Take the knuckle pin as datum, with x toward the fingertip and z toward the back of the hand. This part carries one prosthetic finger on that 3 mm pin and anchors it in the palm frame, in a pocket 11.5 mm wide whose floor is at z = -10 and rear wall at x = -16.6, with 2.4 mm screw holes at x = -12.5, y = ±3.65. A 3 mm wide idler, 13.3 mm across its tips, runs on a 3 mm pin at x = -13.3 and drives a gear of the same width on the knuckle pin. A bevel gear from y = 3.1 to 5.7 must stand still on the knuckle pin; it has a flat 2.99 mm behind its centre. The finger's fork is 11.5 mm wide inside, swings 90 degrees toward the palm and needs a stop at both ends. Its tip, 82.5 mm out, may be pushed back with 30 N. A rubber wiper sits on top, at z = 7.5, on two 1.5 mm pegs at x = -1.5, y = ±3.6. Sweat gets in. 600 are needed yearly.

A small block must hold two pins, a fixed gear and both stops. It is milled from four sides in 7075-T6 and hard anodised against wear and sweat.

The block is 11.4 mm wide. A 3.2 mm slot for the gears leaves two cheeks of 4.1 mm, joined by a 3 mm floor under the idler. On one side a pocket ends in a shoulder at x = -3; the bevel gear's flat bears on it and cannot turn.

The cheeks rise to z = 7.5, and the straight finger's hood rests on their round front faces. The folded finger lands on a chin at x = -6.9. Both stops therefore work between finger and base, not through teeth.

Pushed back with 30 N, the base tips about its rear edge, and each M2 screw pulls with 30 x 99 / 4.1 / 2 = 360 N. The threads are 6.6 mm deep to take it.

The part in build123d (millimetres):

```python
"""Knuckle base."""

from collections import namedtuple
from build123d import *

Y = Vector(0, 1, 0)
Z = Vector(0, 0, 1)
SIDES = (1, -1)
CUT = Mode.SUBTRACT
FAR = 200
PLAY = 0.05
RUN = 0.04
LEAD_IN = 0.3
M2 = 2
Finger = namedtuple("Finger", "name y lead length reach size")
FINGER_PITCH = 22
KNUCKLE_X = 109
INDEX = Finger("index", 1.5 * FINGER_PITCH, 0, 37, 45.5, "Medium")
BARREL_D = 17.5
EAR_IN = 5.75
FORK_FLOOR = 3
TONGUE_R = 2.8
SMALL_CORNER = 1.55
FOLD_FLAT = 6.9
KNUCKLE_SLIT = (2.9, 7.5)
CHEEK_TOP, CHEEK_SLOPE, CHEEK_POCKET = 7.5, (-8.5, -3.5), 5.4  # the knuckle base's cheeks, which fill the knuckle's arc
WIPER_PEG = (1.5, 1.2)
WIPER_PEGS = [(-1.5, 3.6 * s) for s in SIDES]
PIN_D = 3
Gear = namedtuple("Gear", "module teeth width angle")
PINION, IDLER, KNUCKLE_GEAR = (Gear(0.7, teeth, 3, 25) for teeth in (14, 17, 21))
MITRE_FRONT = 3.1
FRAME_CORNER = 2.1
BASE_REAR, BASE_FOOT, BASE_SCREW_X, BASE_SCREW_Y, FOLD_R = 92.4, -10, 96.5, 3.65, 9.2
BASE_THREAD_DEPTH = 6.6


def outline(points, plane=Plane.XY, corner=0):
    with BuildSketch(plane) as sketch:
        turning = sum(a[0] * b[1] - a[1] * b[0] for a, b in zip(points, [*points[1:], points[0]]))
        Polygon(*(points if turning > 0 else points[::-1]), align=None)
        if corner:
            fillet(sketch.vertices(), corner)
    return sketch.sketch


def slab(xs, ys, zs, corner=0, mode=Mode.ADD, plane=Plane.XY):
    """Extrudes a rectangle between two heights."""
    (x0, x1), (y0, y1), (z0, z1) = sorted(xs), sorted(ys), sorted(zs)
    return extrude(outline([(x0, y0), (x1, y0), (x1, y1), (x0, y1)], plane.offset(z0), corner), z1 - z0, dir=plane.z_dir, mode=mode)


def boss(diameter, at, way, length, mode=Mode.ADD):
    return extrude(Face(Wire.make_circle(diameter / 2, Plane(at, z_dir=way))), length, dir=way, mode=mode)


def bore(diameter, at, way, depth):
    boss(diameter, at, way, depth, CUT)


def both(half, middle=0):
    return middle - half, middle + half


SIDE_VIEW = Plane.XZ  # its z is -y


def tip_diameter(gear):
    return gear.module * (gear.teeth + 2)


def idler_of(finger):
    return IDLER._replace(teeth=IDLER.teeth + round(finger.lead / IDLER.module))


def idler_x(finger):
    return -IDLER.module * (KNUCKLE_GEAR.teeth + idler_of(finger).teeth) / 2


def idler_floor(finger):
    return -tip_diameter(idler_of(finger)) / 2 - 0.3


def slotted_base(finger):
    """The straight finger's hood rests on its cheeks, and the folded finger's flat on its chin."""
    rear, screw_x = (x - KNUCKLE_X - finger.lead for x in (BASE_REAR, BASE_SCREW_X))
    depth, radius = KNUCKLE_SLIT
    with BuildPart() as base:
        with BuildSketch(SIDE_VIEW) as side:
            add(outline([(rear, BASE_FOOT), (-FOLD_R, BASE_FOOT), (-FOLD_R, -FOLD_R), (-FOLD_FLAT, -FOLD_R), (-FOLD_FLAT, -TONGUE_R), (TONGUE_R, -TONGUE_R), (TONGUE_R, CHEEK_TOP),
                         (CHEEK_SLOPE[1], CHEEK_TOP), (CHEEK_SLOPE[0], TONGUE_R), (rear, TONGUE_R)]))
            fillet(side.vertices().group_by(Axis.X)[-1].sort_by(Axis.Y)[0], TONGUE_R)
        extrude(amount=EAR_IN - PLAY, both=True)
        fillet(base.edges().filter_by(Axis.Z).group_by(Axis.X)[0], FRAME_CORNER + 0.1)
        with BuildSketch(Plane.XY.offset(TONGUE_R)):
            Rectangle(FAR, FAR, align=(Align.MIN, Align.CENTER))
            with Locations((depth - radius, 0)):
                Circle(radius - RUN / 2, mode=CUT)
        extrude(amount=CHEEK_TOP, mode=CUT)
        slab((-FORK_FLOOR, BARREL_D), (-BARREL_D, CHEEK_POCKET), (0.02 - MITRE_FRONT, -BARREL_D), SMALL_CORNER, CUT, SIDE_VIEW)
        slab(both(FAR), both(IDLER.width / 2 + 0.1), (idler_floor(INDEX), FAR), mode=CUT)
        if finger.lead:  # a larger idler
            slab((-FAR, CHEEK_SLOPE[0]), both(IDLER.width / 2 + 0.1), (idler_floor(finger), FAR), SMALL_CORNER, CUT)
        for x in (0, idler_x(finger)):
            bore(PIN_D, (x, -EAR_IN, 0), Y, 2 * EAR_IN)
        for s in SIDES:
            bore(M2, (screw_x, s * BASE_SCREW_Y, BASE_FOOT), Z, BASE_THREAD_DEPTH)
    return base.part


finger = INDEX

with BuildPart() as base:
    add(slotted_base(finger))
    for x, y in WIPER_PEGS:
        bore(WIPER_PEG[0], (x, y, CHEEK_TOP), -Z, CHEEK_TOP - CHEEK_POCKET + LEAD_IN)

result = base.part
```
